- The catch that holds a removable drone wing on its root. It snaps in by itself as the wing slides home, and a fingertip frees it from below.
- Datum: the lock pin's axis; up is positive, in mm.
- Pin: 8 across, with a groove 5 across and 5 long behind a cone that starts at 3.5. It can float 0.25 any way.
- Housing pocket: 14.5 wide, 4.2 deep, from −8.2 to +9. A way 6.6 wide leads down from it.
- A spring 3.8 across presses down from above with about 6 N.
- The wing's underside lies 14.5 below the axis; nothing may stick out of it.
- Pull along the pin: 75 N, from a wing of 2.5 kg at 3 g.
- Rain and dust, no lubrication. Two per aircraft, 120 a year.

Catch and button can be one flat piece, so I cut it by laser from 4 mm stainless 304, which needs no coating where it rubs.

The body is 14 wide and 15.2 high, which leaves 2 mm of travel in the pocket. Its hole decides the function. At rest the hole's upper edge stands 2.65 above the axis. That clears the groove's core by 0.15 and overlaps the 8 mm pin by 1.35. The cone's 3.5 mm tip enters below that edge and lifts the slider.

With the button pressed home the edge is at 4.65, so the pin clears it by 0.65, or 0.4 with the pin's float. A round hole would then catch the pin from below. I therefore lengthen it downward by 0.8, which leaves 0.75 there.

The pull of 75 N bears on a crescent of about 10 mm², only 7.5 MPa. The stem is 6 wide and ends at −13.5, 1 mm inside the wing's underside.

The part in FreeCAD (millimetres):

```python
"""Lock slider. The upper edge of its hole stands in the pin's groove; its stem is the button.

It lies flat: up in the aircraft is y here, and z runs along the pin's axis toward the wing, from 0 at the housing's outer face."""

import FreeCAD as App
import Part
from FreeCAD import Vector

LOCK_PIN = 8
LOCK_T = 7
SLIDER_T = 4
SLIDER_HALF = 7
SLIDER_Z = (-8.2, 7)
SLIDER_DROP = 1.65
BUTTON_W = 6
BUTTON_END = -13.5
SLIDER_SLOT = 0.8  # the hole is this much longer downward, so that the pin clears it with the button pressed home

z = 0.1 - LOCK_T


def rounded_plate(width, y_min, y_max, radius):
    plate = Part.makeBox(width, y_max - y_min, SLIDER_T, Vector(-width / 2, y_min, z))
    corners = [e for e in plate.Edges if e.BoundBox.ZLength > SLIDER_T / 2]
    return plate.makeFillet(radius, corners)


body = rounded_plate(2 * SLIDER_HALF, SLIDER_Z[0], SLIDER_Z[1], 2)
button = rounded_plate(BUTTON_W, BUTTON_END, 0, 2)
slider = body.fuse(button).removeSplitter()

r = (LOCK_PIN + 0.6) / 2
top = -SLIDER_DROP
low = top - SLIDER_SLOT
slot = Part.Wire([
    Part.Arc(Vector(r, top, z), Vector(0, top + r, z), Vector(-r, top, z)).toShape(),
    Part.LineSegment(Vector(-r, top, z), Vector(-r, low, z)).toShape(),
    Part.Arc(Vector(-r, low, z), Vector(0, low - r, z), Vector(r, low, z)).toShape(),
    Part.LineSegment(Vector(r, low, z), Vector(r, top, z)).toShape(),
])
slider = slider.cut(Part.Face(slot).extrude(Vector(0, 0, SLIDER_T)))

result = slider
Part.show(result)
```
